The top of a rover's weather cover must shed snow over the lid of its equipment box and let radio signals through. It is sewn to an upright cloth wall whose top edge lies 20 mm above the lid, 848 mm long and 538 mm wide outside, with 33 mm corners. From the lid's centre and upper face, a 150 mm satellite antenna stands in the middle, 91 mm high; a stub antenna, 43 mm high, is 345 mm to the rear and 78 mm to the left; and a 60 mm round pedestal for the stop button is 340 mm forward and 165 mm to the right, 62 mm high, whose button must stay free above the cover. Expect wind and −30 °C. Three a year.

A flat top would hold snow and press on the antenna, so the crown is tented. It rises from the wall's edge to a small flat top 104 mm above the lid. With 3 mm cloth this leaves 10 mm over the satellite antenna.

From 275 mm out, the crown falls 9 mm in every 30 toward front and rear, about 17°. At the stub antenna that still leaves some 7 mm above its tip.

Padded nylon contains no metal to screen the antennas, but at 3 mm it is too limp to keep the tented shape. With nothing under it, the crown would sag onto both antennas and gather snow in its hollows. So it lies on a filler of closed-cell polyethylene foam, which has no metal in it either. The filler is a piece of its own, asked of the designer of the lid's 20 mm insulation, on which it rests: 842 x 532 mm at its foot, cut to the crown's underside, 81 mm high in the middle, and open round stub antenna and pedestal with 5 mm to spare. Over the satellite antenna it is only hollowed from below, 5 mm clear of it, so that at least 5 mm of foam still carries the cloth there. An opening right through would be 160 mm wide, more than the flat top's 132 mm, and the cloth would sag into it. The cloth is cut flat with a seam allowance and eased onto the wall, which needs no forming tool.

The stop button's pedestal comes through a round 62 mm window, 1 mm clear all round in plan. But the crown slopes: at the window's uphill edge the cloth's underside is about 63 mm above the lid and its upper face 66 mm, so a 62 mm pedestal would end below the cloth. Snow would slide in there, and the cloth could creep over the pedestal toward the button. The pedestal's designer is therefore asked for 70 mm, which ends 4 mm above the cloth. Then the gap is small enough to keep most snow out, and the cloth can still be lifted off over the pedestal.

The part in FreeCAD (millimetres):

```python
"""Hood. The crown of the jacket's padded lid, eased onto its wall. It lies on a foam filler, which is a piece of its own.
z is the height above the ground, with the upper face of the box's lid at 718; +x is the rear, +y the right."""

import math
import FreeCAD as App
import Part
from FreeCAD import Vector

TRACK = 1200
STOP_BUTTON_AT = (-340, 165)
PEDESTAL_D = 60
CLOTH_T = 3
HOOD_SEAM_Z = 738
ZIP_L, ZIP_W, ZIP_R = 421, 266, 30
HOOD_L, HOOD_W, HOOD_R = ZIP_L + CLOTH_T, ZIP_W + CLOTH_T, ZIP_R + CLOTH_T
HOOD = [
    (660, HOOD_L, HOOD_W, HOOD_R), (700, HOOD_L, HOOD_W, HOOD_R), (HOOD_SEAM_Z, HOOD_L, HOOD_W, HOOD_R), (750, 419, 264, 33), (755, 407, 253, 33),
    (759, 395, 243, 34), (768, 365, 224, 35), (777, 335, 205, 35), (786, 305, 186, 34), (795, 275, 167, 33),
    (809, 215, 132, 29), (818, 155, 96, 23), (822, 105, 66, 16),
]
HOOD_RINGS, HOOD_WINDOW = 40, PEDESTAL_D + 2  # the window is for a pedestal that ends 70 above the lid


def polar(radius, angle):
    return (radius * math.cos(math.radians(angle)), radius * math.sin(math.radians(angle)))


def outline_points(length, width, corner):
    """Points round a rounded rectangle, as many on each wall and corner at any size."""
    quarter = [(length, (width - corner) * k / 13) for k in range(13)]
    quarter += [(length - corner + polar(corner, 22.5 * k)[0], width - corner + polar(corner, 22.5 * k)[1]) for k in range(4)]
    quarter += [((length - corner) * (1 - 0.7 * k / 20 - 0.3 * (k / 20) ** 2), width) for k in range(21)]
    half = quarter + [(-x, y) for x, y in quarter[-2::-1]]
    return half + [(x, -y) for x, y in half[-2:0:-1]]


def spline(points):
    curve = Part.BSplineCurve()
    curve.interpolate(Points=points, Parameters=[float(k) for k in range(len(points))])
    return curve.toShape()


def pad(rings, grow=0, shut=(False, False), panels=1):
    """A smooth solid through rings of points that run anticlockwise about its way. With grow, the face of cloth that far outside it (inside, if negative); shut: the cloth closes that end."""
    wires, last = [], len(rings) - 1
    for i, points in enumerate(rings):
        count = len(points)
        way = (points[count // 4] - points[3 * count // 4]).cross(points[count // 2] - points[0]).normalize()
        moved = []
        for j, point in enumerate(points):
            ahead = [(rings[k + 1][j] - rings[k][j]).normalize() for k in (i - 1, i) if 0 <= k < last]
            along = (points[(j + 1) % count] - point).normalize() + (point - points[j - 1]).normalize()
            normal = along.cross(sum(ahead, Vector())).normalize()
            if i in (0, last):  # end rings stay flat
                across = (normal - way * normal.dot(way)).normalize()
                lean = abs(normal.dot(way)) / normal.dot(across)
                if shut[i > 0]:
                    normal = across * (math.hypot(1, lean) - lean) + way * (1 if i else -1)
                else:
                    normal = across * math.hypot(1, lean)
            moved.append(point + normal * grow)
        loop, cuts = moved + moved[:1], [k * count // panels for k in range(panels + 1)]
        wires.append(Part.Wire([spline(loop[a:b + 1]) for a, b in zip(cuts, cuts[1:])]))
    return Part.makeLoft(wires, True, False, False, 8)


def even(rows, count):
    """Rows at even steps, on curves that pass through the given ones and never overshoot them."""
    steps = [math.dist(a, b) for a, b in zip(rows, rows[1:])]
    rates = [[(v - u) / h for u, v in zip(a, b)] for a, b, h in zip(rows, rows[1:], steps)]
    slopes = [rates[0], *([2 * p * q / (p + q) if p * q > 0 else 0 for p, q in zip(a, b)] for a, b in zip(rates, rates[1:])), rates[-1]]
    laid = []
    for i in range(count):
        s, k = i * sum(steps) / (count - 1), 0
        while k < len(steps) - 1 and s > steps[k]:
            s, k = s - steps[k], k + 1
        t, h = s / steps[k], steps[k]
        laid.append([(1 + 2 * t) * (1 - t) ** 2 * a + t * (1 - t) ** 2 * h * p + t * t * (3 - 2 * t) * b + t * t * (t - 1) * h * q
                     for a, b, p, q in zip(rows[k], rows[k + 1], slopes[k], slopes[k + 1])])
    return laid


def hood_pad(grow):
    return pad([[Vector(x, y, z) for x, y in outline_points(*plan)] for z, *plan in even(HOOD, HOOD_RINGS)], grow, (False, True), 8)


hood = hood_pad(0).cut(hood_pad(-CLOTH_T))
hood = hood.common(Part.makeBox(TRACK, TRACK, TRACK, Vector(-TRACK / 2, -TRACK / 2, HOOD_SEAM_Z)))
hood = hood.cut(Part.makeCylinder(HOOD_WINDOW / 2, TRACK, Vector(*STOP_BUTTON_AT, 0)))

result = hood
Part.show(result)
```
